Four lids a year. Each closes one end of a rover's drum housing and carries a bearing for the spindle inside. Datum: the housing's end face, outward positive, in mm.
- Housing: bore 63, outside 68. Three lugs end at -2, with M2 threads on a 54 circle, at 90, 180 and 270°.
- Bearing: 15 x 24 x 5, from -4 to +1, pushed in from inside. The spindle's shoulder, 17 across, holds it there; its outer ring needs a stop on the outside.
- A sand canister turns with the spindle; its flat floor lies at +4.
- A felt ring, 32 to 40 across and 3 thick, must touch that floor with light pressure and stay with the lid.
- M2 screw heads are 4 across and 1.6 high.
- If the drive stalls, its gear loads the bearing with 182 N sideways.

Only 4 mm separate the housing from the turning canister, so the lid is a 3 mm disc and everything else sinks into it or points inward. It is a PETG print, made on its outer face.

A spigot 62.6 mm across and 2 mm deep centres it in the bore and rests on the lugs. The screw heads lie in 4.6 mm counterbores, below the surface.

An inward boss, 30 mm across, gives the bearing a 3 mm wall. The seat is reamed after printing to 23.97 mm, a light press that only centres the ring. A shoulder with a 21.5 mm bore stops it on the outside. In a stall the seat sees 182 / (24 x 5) = 1.5 MPa.

The felt lies in a groove 1.5 mm deep. That leaves 2.5 mm up to the canister for 3 mm of felt, so it is squeezed by a sixth: enough to keep sand out with little drag.

CAD program (build123d, mm):

```python
"""Drum lid. Closes one end of the housing and seats a bearing; z = 0 lies on the housing's end."""

import math
from build123d import *

CLEAR = {2: 2.4, 2.5: 2.9, 3: 3.4, 4: 4.5, 5: 5.5}  # clearance holes
LEAD_IN = 0.5
SLIP = 0.2  # between printed pieces
WALL = 2.5
BEARING_6802 = (15, 24, 5, 17.7)
SEAT_PRESS, SEAT_SHOULDER = 0.03, 2.5  # under the outer ring: the reamed seat, and the bore behind it
HOUSING_D = 68
DRUM_LID_D, DRUM_LID, DRUM_SPIGOT, DRUM_BOSS, DRUM_LID_CIRCLE = 64, 3, 2, 4, 54
DRUM_LID_ANGLES = (90, 180, 270)
DRUM_FELT, FELT_GROOVE = (32, 40), 1.5  # keeps sand from the bearings
SIDES = (-1, 1)
DOWN = (0, 0, -1)
STANDING, HANGING = (Align.CENTER, Align.CENTER, Align.MIN), (Align.CENTER, Align.CENTER, Align.MAX)
CUT = Mode.SUBTRACT


def sin(degrees):
    return math.sin(math.radians(degrees))


def cos(degrees):
    return math.cos(math.radians(degrees))


def facing(point, way):
    """A place at point, with its z along way."""
    return Location(Plane(origin=point, z_dir=way))


def mouth(places, d):
    """A lead-in chamfer on the bore under each place."""
    with Locations(*places):
        Cone(d / 2, d / 2 + LEAD_IN, LEAD_IN, align=HANGING, mode=CUT)


def post(d, z0, z1, at=((0, 0),), mode=Mode.ADD):
    """An upright cylinder from z0 to z1 at each point."""
    with Locations(*[(x, y, z0) for x, y in at]):
        Cylinder(d / 2, z1 - z0, align=STANDING, mode=mode)


def on_circle(d, angles):
    return [(d / 2 * cos(a), d / 2 * sin(a)) for a in angles]


DRUM_LID_HOLES = {s: on_circle(DRUM_LID_CIRCLE, [a + 90 * (s + 1) for a in DRUM_LID_ANGLES]) for s in SIDES}

holes, (_, outside, width, _) = DRUM_LID_HOLES[-1], BEARING_6802
with BuildPart() as lid:
    post(DRUM_LID_D, 0, DRUM_LID)
    post(HOUSING_D - 2 * WALL - 2 * SLIP, -DRUM_SPIGOT, 0)
    post(outside + 6, -DRUM_BOSS, 0)
    post(outside - SEAT_SHOULDER, -DRUM_BOSS, DRUM_LID, mode=CUT)
    post(outside - SEAT_PRESS, -DRUM_BOSS, width - DRUM_BOSS, mode=CUT)
    mouth([facing((0, 0, -DRUM_BOSS), DOWN)], outside - SEAT_PRESS)
    post(CLEAR[2], -DRUM_SPIGOT, DRUM_LID, holes, CUT)
    post(4.6, 0, DRUM_LID, holes, CUT)
    with BuildSketch(Plane.XY.offset(DRUM_LID)):
        Circle((DRUM_FELT[1] + SLIP) / 2)
        Circle((DRUM_FELT[0] - SLIP) / 2, mode=CUT)
    extrude(amount=-FELT_GROOVE, mode=CUT)

result = lid.part
```
